Housing for a frameless 4.4 kW motor in a sealed, fan-blown bay. Stations run back from the reducer's face, in mm.
- Reducer: bore of 110 to centre in, twelve M6 screws on 184.
- Front bearing: 6205 (25 x 52 x 15), from 5 to 20.
- Stator: 150 across, stack from 36 to 96; windings reach 23 and 110, 136 across.
- Rear shield: closes the housing at 126, centred in the stator's seat, six M5 screws on 160.
- Power socket: M25 x 1.5 at 109, standing 13 proud of its seat.
- The finished motor, socket included, must pass a 200 mm ring.
- Torque: 27 Nm continuous, 66 Nm peak.
- The winding's heat leaves through the wall.
- Two a robot, 80 a year.

Stator, bearing and reducer must share one axis, and heat must get out. Turned 6061 does both, and at 80 a year no casting tool is needed.

The stator is bonded into a 150.1 bore against a 2 mm shoulder. The bond carries little: 66 Nm at 75 mm radius is 0.9 kN over 28,000 mm², or 0.03 MPa. The bearing seat is 0.01 under 52 for a light press, with a shoulder towards the reducer.

The body is 170 across. Nine grooves, 4 wide and 5 deep, lie over and just ahead of the stack; they add about 0.046 m² for the fan's air and leave 5 mm of wall.

The flange is 198 across, just inside the 200 ring, with twelve 6.6 holes and a 3 mm spigot for the reducer. A flat is milled at 83 from the axis for the socket, whose end then stands at 96 and clears the ring as well. The shield's M5 threads run into the rear wall, short of the grooves.

The model, in CadQuery:

```python
"""Motor housing. z runs along the axis towards the reducer, whose face is at z = 204: a station in the brief is 204 - z."""

import math
import cadquery as cq

PITCH = {3: 0.5, 4: 0.7, 5: 0.8, 6: 1, 8: 1.25, 10: 1.5, 12: 1.75}  # ISO 261 coarse
CLEAR = {3: 3.4, 4: 4.5, 5: 5.5, 6: 6.6, 8: 9, 10: 11, 12: 13.5}  # ISO 273 medium
SNUG = 0.005
PLAY = 0.06
BOND = 0.05
MOTOR_END = 78
STACK_TO = 168
MOTOR_WALL = 184
MOTOR_FACE = 204
MOTOR_BEARING = (25, 52, 15)
STATOR_D = 150
MOTOR_D = 170
MOTOR_FLANGE_D = 198
MOTOR_PILOT = 110
REDUCER_PCD = 184
SHIELD_PCD = 160
POWER_AT = 95
POWER_FLAT = 83
FLAT_TO = 114
MOTOR_GROOVES, MOTOR_GROOVE = range(120, 180, 7), (4, 5)  # between the cooling ribs: width, depth


def broken(profile):
    """A turned profile of (r, z) or (r, z, chamfer), with its chamfers cut."""
    points = []
    for k, p in enumerate(profile):
        if len(p) < 3:
            points.append(p)
            continue
        for q in (profile[k - 1], profile[(k + 1) % len(profile)]):
            share = p[2] / math.dist(p[:2], q[:2])
            points.append((p[0] + (q[0] - p[0]) * share, p[1] + (q[1] - p[1]) * share))
    return points


def turned(profile):
    """A solid of revolution about z."""
    return cq.Workplane("XZ").polyline(broken(profile)).close().revolve(360, (0, 0, 0), (0, 1, 0))


def tapped(d, length):
    """A thread of that length; its core hole goes three pitches further and ends in a drill point."""
    r = round(d - PITCH[d] + 0.01, 1) / 2
    depth = length + 3 * PITCH[d]
    return turned([(0, 0), (d / 2, 0), (d / 2, length), (r, length), (r, depth), (0, depth + 0.6 * r)])


MOTOR_SEAT = MOTOR_BEARING[1] / 2 - SNUG
STATOR_SEAT = STATOR_D / 2 + BOND
FRONT_BEARING = MOTOR_WALL
MOTOR_HOUSING = [
    (STATOR_SEAT, MOTOR_END, 1),
    (MOTOR_D / 2, MOTOR_END, 0.5),
    (MOTOR_D / 2, MOTOR_FACE - 10),
    (MOTOR_FLANGE_D / 2, MOTOR_FACE - 10, 0.5),
    (MOTOR_FLANGE_D / 2, MOTOR_FACE, 0.5),
    (MOTOR_PILOT / 2 - PLAY, MOTOR_FACE),
    (MOTOR_PILOT / 2 - PLAY, MOTOR_FACE + 3, 0.5),
    (MOTOR_SEAT - 3, MOTOR_FACE + 3),
    (MOTOR_SEAT - 3, FRONT_BEARING + MOTOR_BEARING[2]),
    (MOTOR_SEAT, FRONT_BEARING + MOTOR_BEARING[2]),
    (MOTOR_SEAT, MOTOR_WALL, 0.5),
    (STATOR_D / 2 - 2, MOTOR_WALL),
    (STATOR_D / 2 - 2, STACK_TO),
    (STATOR_SEAT, STACK_TO),
]

housing = turned(MOTOR_HOUSING)

# cooling grooves
width, depth = MOTOR_GROOVE
for z in MOTOR_GROOVES:
    housing = housing.cut(
        cq.Workplane("XY", origin=(0, 0, z)).circle(MOTOR_D).circle(MOTOR_D / 2 - depth).extrude(width)
    )

# flat for the power socket
housing = housing.cut(
    cq.Workplane("XY", origin=(POWER_FLAT, 0, MOTOR_END))
    .box(MOTOR_D - POWER_FLAT, 60, FLAT_TO - MOTOR_END, centered=(False, True, False))
)

# reducer bolts, through the flange
housing = housing.cut(
    cq.Workplane("XY", origin=(0, 0, MOTOR_FACE))
    .polarArray(REDUCER_PCD / 2, 15, 360, 12)
    .circle(CLEAR[6] / 2)
    .extrude(-11)
)

# shield screws
screw = tapped(5, 13).val()
housing = housing.cut(
    cq.Workplane("XY", origin=(0, 0, MOTOR_END))
    .polarArray(SHIELD_PCD / 2, 30, 360, 6)
    .eachpoint(lambda loc: screw.moved(loc), True)
)

# power socket's thread, M25 through the wall
housing = housing.cut(
    cq.Workplane("YZ", origin=(POWER_FLAT, 0, POWER_AT)).circle(25 / 2).extrude(-12)
)

result = housing
```
